A 13.8 kg battery is dropped into a crop-spraying drone from above, many times a day, often by someone in gloves. One guide on each side steers it down and carries it.

Datum: the inner face of the frame beam, at the beam's mid-height, on the battery's centre line.

- The beam is 60 mm high and has M4 threads 16 mm above and below the datum.
- The battery's side is 16 mm from the beam. Its rib is 23 mm wide and reaches to 6.5 mm from the beam.
- The battery's underside ends 200 mm below the datum. Its head overhangs the guide, ends 2 mm from the beam and must rest 60 mm above the datum.
- Sprung pawls on the battery, up to 17 mm wide and 11 mm high, catch 42 mm above the datum, up to 3 mm beyond the rib's track.
- The battery may arrive 4 mm off its place.
- Load: 340 N down on each guide at full thrust with an empty tank.
- Mud, water, pesticide. 4,000 a year.

The rib has to slide without grease in dirt, so I take acetal, milled from a 44 x 14 mm strip 265 mm long. It leaves 2 mm to the battery's side.

The slot is 24 mm wide and 8 mm deep, which gives the rib 0.5 mm at each flank and at its floor. The two M4 screws are countersunk in that floor, so the rib passes over them.

From 49 mm up, the slot becomes a funnel. Its floor leans back by 20 degrees, which gains 4 mm of depth at the top, and its flanks flare by 30 degrees. A battery that arrives 4 mm off along the beam is caught and led in. Toward a guide the gap is only 2 mm, so on a square top edge a battery 4 mm off that way lands 2 mm deep and stays there. The guide's top edge toward the battery therefore has a bevel, 3 mm wide and 6 mm high, which catches the battery's lower edge with 1 mm to spare and leads it in.

The top face carries the battery's head. The funnel and the bevel leave about 74 mm2 under it, so 340 N presses with 4.6 MPa, which acetal takes easily.

A notch of 22 x 12 mm, 3 mm deep, is there for the pawl and still leaves 3 mm of wall behind it. Its corners are rounded by 3.5 mm, and that sets its width: in a notch 18 mm wide, a pawl of full size with square corners fouls them by 0.7 mm and may not latch. At 22 mm it clears them by 0.3 mm, and by 0.1 mm when the rib lies against one flank of the slot. The notch is still narrower than the rib, which therefore can't drop into it on its way down.

The part in build123d (millimetres):

```python
"""Battery guide. Its back is at x = 0, and its slot takes the battery's rib."""

from math import cos, radians, sin, tan
from build123d import *

CLEAR = {3: 3.4, 4: 4.5, 5: 5.5, 6: 6.6, 8: 9}
BATTERY_HEAD = 60
GUIDE_W, GUIDE_T, GUIDE_SLOT, GUIDE_BOTTOM, GUIDE_SCREW_ZS = 44, 14, (24, 8), -205, (-16, 16)
FUNNEL_Z = 49
FUNNEL_RAMP = 20
FUNNEL_FLARE = 30
GUIDE_BEVEL = (3, 6)  # width and height; it catches a battery that arrives 4 mm off toward the guide
PAWL_Z, PAWL_SIZE, PAWL_DEPTH = 42, (22, 12), 3  # notches for the sprung pawls of the battery's latches; their width keeps the round corners clear of a square pawl


def spun(outline):
    """A body of revolution about Z from its (radius, height) corners."""
    with BuildPart() as part:
        with BuildSketch(Plane.XZ):
            Polygon(*outline, align=None)
        revolve(axis=Axis.Z)
    return part.part


def countersunk(d, depth):
    """A hole for an ISO 10642 screw, going down from the origin."""
    rim, bore = 1.12 * d, CLEAR[d] / 2
    return spun([(0, 1), (rim, 1), (rim, 0), (bore, bore - rim), (bore, -depth), (0, -depth)])


def rounded_outline(corners):
    """A flat face from (x, y) or (x, y, radius) corners."""
    with BuildSketch() as sketch:
        Polygon(*[c[:2] for c in corners], align=None)
        for x, y, *radius in corners:
            if radius:
                fillet(sketch.vertices().sort_by_distance((x, y, 0))[0], radius[0])
    face = sketch.face()
    return face if face.normal_at().Z > 0 else -face


FUNNEL = Plane((GUIDE_SLOT[1] - GUIDE_T, 0, FUNNEL_Z), x_dir=(sin(radians(FUNNEL_RAMP)), 0, cos(radians(FUNNEL_RAMP))), z_dir=(-cos(radians(FUNNEL_RAMP)), 0, sin(radians(FUNNEL_RAMP))))
FUNNEL_FLANK = [(along, GUIDE_SLOT[0] / 2 + along * tan(radians(FUNNEL_FLARE))) for along in (0, 16)]

with BuildPart() as guide:
    with Locations((0, 0, GUIDE_BOTTOM)):
        Box(GUIDE_T, GUIDE_W, BATTERY_HEAD - GUIDE_BOTTOM, align=(Align.MAX, Align.CENTER, Align.MIN))
    with BuildSketch(Plane.XZ):  # the bevel on the top edge toward the battery
        Polygon((-GUIDE_T, BATTERY_HEAD - GUIDE_BEVEL[1]), (GUIDE_BEVEL[0] - GUIDE_T, BATTERY_HEAD), (-GUIDE_T, BATTERY_HEAD), align=None)
    extrude(amount=GUIDE_W, both=True, mode=Mode.SUBTRACT)
    with Locations((-GUIDE_T, 0, GUIDE_BOTTOM)):
        Box(GUIDE_SLOT[1], GUIDE_SLOT[0], BATTERY_HEAD - GUIDE_BOTTOM, align=(Align.MIN, Align.CENTER, Align.MIN), mode=Mode.SUBTRACT)
    with Locations([Location((GUIDE_SLOT[1] - GUIDE_T, 0, z), (0, -90, 0)) for z in GUIDE_SCREW_ZS]):
        add(countersunk(4, GUIDE_T), mode=Mode.SUBTRACT)
    with BuildSketch(Plane.YZ.offset(GUIDE_SLOT[1] - GUIDE_T)):
        with Locations((0, PAWL_Z)):
            RectangleRounded(*PAWL_SIZE, 3.5)
    extrude(amount=PAWL_DEPTH, mode=Mode.SUBTRACT)
    with BuildSketch(FUNNEL):
        add(rounded_outline(FUNNEL_FLANK + [(along, -across) for along, across in FUNNEL_FLANK[::-1]]))
    extrude(amount=GUIDE_T, mode=Mode.SUBTRACT)

result = guide.part
```
